- Joins a robot's forearm tube to the output of the gear that rolls it.
- Datum: the gear's output face and axis. Output: 76 mm across, twelve M4 threads on a 57 mm circle, a 4 mm pin hole at radius 28.5 mm, 15° from the first thread. The gear's fixed housing begins 4 mm behind this face.
- Forearm: seat 12 mm ahead of the face, in a 103 H7 bore. Eight M5 screws come from the tube's side on a 94 mm circle, in pairs 7° to each side of the diagonals. A 5 mm dowel sits at radius 43 mm, 90° from the first thread. Inside the seat the tube is open to 71 mm.
- A plastic cable tube passes through: 28 mm outside, with a 36 × 2 mm collar against the gear.
- Load: 98 N·m peak torque, and about 110 N·m of bending at rest, twice that in motion.
- The forearm must return to the same place after removal.
- 300 a year.

The gear's screws sit on 57 mm and the tube's on 94 mm, so the disc steps from one circle to the other. It must centre both, which makes it a turning job. I choose C45 steel, because the M5 screws find their threads in only 14 mm of thickness and the M4 heads press hard.

Behind, a rim reaches 2 mm over the gear's 76 mm output and centres on it, leaving 2 mm to the fixed housing. Outside, the disc slides into the tube's 103 mm bore. Both edges have lead-ins.

Torque goes by friction: twelve M4 screws of class 12.9 at about 6 kN give 12 × 6,000 × 0.15 × 0.0285 = 308 N·m, three times the peak. The pins only set the angle. The M4 heads lie within 64 mm, inside the tube's opening. A recess 37 mm wide and 2 mm deep traps the cable tube's collar.

Holes and threads follow on the mill, then the disc is blackened.

CAD program (CadQuery, mm):

```python
"""J4 output disc. Carries the forearm on the J4 reducer's output."""

import math
import cadquery as cq

LEAD_IN = 0.5
CLEAR = {3: 3.4, 4: 4.5, 5: 5.5, 6: 6.6, 8: 9, 10: 11, 16: 18}
NOSE_X = 208
TUBE_SEAT = 220
TUBE_PCD = 94
TUBE_SCREW_SPREAD = 7
TUBE_DOWEL_AT = (0, 43)
SLIP = 0.03  # what comes off a pilot that slides into its H7 seat
OUTPUT_DOWELS = {"J4": (4, 28.5, 15)}  # size, radius, angle
WAVES = {"J4": {"output": 76, "output_pcd": 57, "output_count": 12, "output_screw": 4}}
J4_DISC_D = 103
J4_LINER = (24, 28)
LINER_COLLAR = 36
LINER_COLLAR_T = 2


def polar(r, angle, centre=(0, 0)):
    return centre[0] + r * math.cos(math.radians(angle)), centre[1] + r * math.sin(math.radians(angle))


def ring(pcd, count, start=0, centre=(0, 0)):
    return [polar(pcd / 2, start + 360 * k / count, centre) for k in range(count)]


def output_dowel(joint):
    return [polar(*OUTPUT_DOWELS[joint][1:])]


def output_ring(joint, centre=(0, 0)):
    return ring(WAVES[joint]["output_pcd"], WAVES[joint]["output_count"], 0, centre)


TUBE_SCREWS = [p for side in (-1, 1) for p in ring(TUBE_PCD, 4, 45 + side * TUBE_SCREW_SPREAD)]

hole, rim, pilot, face = J4_LINER[1] / 2, (J4_DISC_D - SLIP) / 2, WAVES["J4"]["output"] / 2, TUBE_SEAT - NOSE_X
disc = (
    cq.Workplane("XZ")
    .polyline([(hole, LINER_COLLAR_T), (LINER_COLLAR / 2 + 0.5, LINER_COLLAR_T), (LINER_COLLAR / 2 + 0.5, 0),
               (pilot, 0), (pilot, LEAD_IN - 2), (pilot + LEAD_IN, -2), (rim, -2), (rim, face - LEAD_IN), (rim - LEAD_IN, face), (hole + LEAD_IN, face), (hole, face - LEAD_IN)])
    .close()
    .revolve(360, (0, 0), (0, 1))
    .faces(">Z").workplane(origin=(0, 0, face))
    .pushPoints(output_ring("J4")).hole(CLEAR[WAVES["J4"]["output_screw"]])
    .pushPoints(TUBE_SCREWS + [TUBE_DOWEL_AT]).hole(5)
    .pushPoints(output_dowel("J4")).hole(OUTPUT_DOWELS["J4"][0])
)

result = disc
```
